A keyboard tray slides out from under a machine's table on two ball-bearing runners, and each runner hangs from one of these pieces. From the table's underside and the runner's middle, the runner is 250 mm long and 35 mm high, with its centre line 19 mm down and M4 threads 100 mm before and behind the middle; the table above is a 10 mm board, and there is just under 26 mm of free width beside the runner, up to a sensor's nut under the table. With the tray pulled out and hands resting on it, each side carries 40 N, acting 350 mm in front of the runner's middle. The machine stands indoors, and 20 pieces are needed a year.

The runner needs a vertical face and the table a horizontal one, so a stock angle does the job without a bend. I saw it from 25 x 40 x 3 mm 6063-T6 and drill it.

It is as long as the runner, 250 mm. The 40 mm leg covers the runner's full height, which ends 36.5 mm below the table. Two 4.5 mm holes in this leg meet the runner's threads.

The 25 mm leg lies against the table, with two 5.5 mm holes for M5 screws 85 mm before and behind the middle. The pulled-out tray tries to tip the angle about its rear end. The front screw then carries 40 x (350 + 125) / (85 + 125) = 90 N, which is little for M5. The screws pass through the board, so the load doesn't hang on threads in it.

Both holes in each leg are symmetrical, so one piece serves left and right.

The part in FreeCAD (millimetres):

```python
"""Tray hanger, drawn upside down. Origin: on the table's underside, at the runner's middle and outer face; z points down from the table."""

import FreeCAD as App
import Part
from FreeCAD import Vector

DOWN = Vector(0, 0, -1)
LEFT = Vector(-1, 0, 0)
SIDES = (-1, 1)
CLEAR = {3: 3.4, 4: 4.5, 5: 5.5, 6: 6.6, 8: 9, 10: 11, 12: 13.5}
BOARD_T = 10
TABLE_Z = 1030
TABLE_UNDER = TABLE_Z - BOARD_T
TRAY_RAIL_Z = 1001
RUNNER = (12.7, 250, 35)
RUNNER_BOLT_Y = 100
ANGLE, ANGLE_T, HANGER_H = 25, 3, 40
HANGER_SCREW_X, HANGER_SCREW_Y = 15, 85


def holes(shape, points, d, depth, way):
    """Plain holes; way points out of the face that they start in."""
    return shape.cut([Part.makeCylinder(d / 2, depth, Vector(*p), -way) for p in points])


def angle_section(w, h):
    return [(0, 0), (w, 0), (w, ANGLE_T), (ANGLE_T, ANGLE_T), (ANGLE_T, h), (0, h)]


def make_tray_hanger():
    corners = [Vector(x, -RUNNER[1] / 2, z) for x, z in angle_section(ANGLE, HANGER_H)]
    profile = Part.Face(Part.makePolygon(corners + corners[:1]))
    hanger = profile.extrude(Vector(0, RUNNER[1], 0))
    hanger = holes(hanger, [(0, s * RUNNER_BOLT_Y, TABLE_UNDER - TRAY_RAIL_Z) for s in SIDES], CLEAR[4], ANGLE_T, LEFT)
    hanger = holes(hanger, [(HANGER_SCREW_X, s * HANGER_SCREW_Y, 0) for s in SIDES], CLEAR[5], ANGLE_T, DOWN)
    return hanger


result = make_tray_hanger()
Part.show(result)
```
